Upper end stop for a small lift inside a mast: ten a year.

The stop sits on the inner face of an upright 40 mm slot profile, which is the datum, together with the centre line of its 8 mm slot. A rubber buffer on the carriage comes up from below. Its axis is 37 mm out from the face and 3 mm in front of the slot line, and it is 25 mm across. At worst the drive pushes with its full 2,000 N. A cable chain can pass 21 mm in front of the slot line, and a panel stands 12 mm behind it. The stop must be fitted after the carriage is in the mast, through the open back before that panel goes on.

The buffer's far side is 49.5 mm from the post, so the stop reaches out 50 mm. Between chain and panel there are 33 mm. A bar 20 mm thick, centred on the slot, leaves 11 and 2 mm and still meets most of the buffer.

The height comes from the moment, 2,000 × 37 = 74 Nm. With 60 mm of height and two M8 screws 30 mm apart, the lower screw takes about 1,500 N as the block tips on its top edge. A block 20 mm high would have room for only one screw, which could turn.

So it is a 50 mm length sawn from 60 × 20 flat bar in 6061. Two 9 mm holes run right through its length, and the screws go in from the free end. It is tumbled and left bare.

The part in OpenSCAD (millimetres):

```openscad
// Scan stop. Its origin lies in the post's face, on the slot's centre line; z runs out from the post, and x runs up it.

$fn = 96;

eps = 0.6;
clearance_m8 = 9;

scan_stop = [50, 60, 20];

reach = scan_stop[0];
w = scan_stop[1];
h = scan_stop[2];

difference() {
    translate([-w / 2, -h / 2, 0])
        cube([w, h, reach]);

    for (x = [-15, 15])
        translate([x, 0, -eps])
            cylinder(d = clearance_m8, h = reach + 2 * eps);
}
```
